Idler wheels of a tracked robot run on two 6804 bearings each, on a 20 mm shaft that itself turns slowly. One washer on each side of a wheel takes its side load.

- Bearing: 20 × 32 × 7 mm. Its inner ring's face ends at about 23.8 mm diameter, and the outer ring turns at wheel speed.
- The bearing lies 2 mm deep in the wheel hub's 32 mm bore.
- On the other side is a steel collar of 35 mm or an aluminium boss of 38 mm, fixed to the shaft. Both must stay at least 0.5 mm clear of the hub.
- The inner ring is a sliding fit and may creep round.
- Side load: up to 240 N, in water and grit.
- Needed: 120 a year.

Collar and boss are both wider than the hub's bore, so the washer has to reach into the bore and stand out of it. At 3 mm thick it leaves 1 mm between them and the turning hub.

Only the inner ring may be touched. A nose of 23.6 mm diameter, 1 mm high, bears on it and holds the wider rim off the outer ring and seal. The rim is 29 mm across, which leaves 1.5 mm all round in the 32 mm bore and gives a broad face toward collar or boss.

The nose has 117 mm² of contact, so 240 N makes about 2 MPa. Because the ring can creep, the washer is phosphor bronze, which rubs on steel without seizing and doesn't rust. It is turned from bar with a 20.2 mm bore and faced to thickness.

CAD program (OpenSCAD, mm):

```openscad
// Rear thrust washer.

$fn = 96;

THRUST_T = 3;
SHAFT_D = 20;

shaft = SHAFT_D;
nose = 23.6;
outside = 29;

bore = shaft + 0.2;
nose_t = 1;
rim_chamfer = 0.3;

// Half section of the turned piece, x is the radius and y runs along z.
module section() {
    polygon([
        [bore / 2, 0],
        [nose / 2, 0],
        [nose / 2, nose_t],
        [outside / 2, nose_t],
        [outside / 2, THRUST_T - rim_chamfer],
        [outside / 2 - rim_chamfer, THRUST_T],
        [bore / 2, THRUST_T]
    ]);
}

module washer() {
    rotate_extrude() section();
}

washer();
```
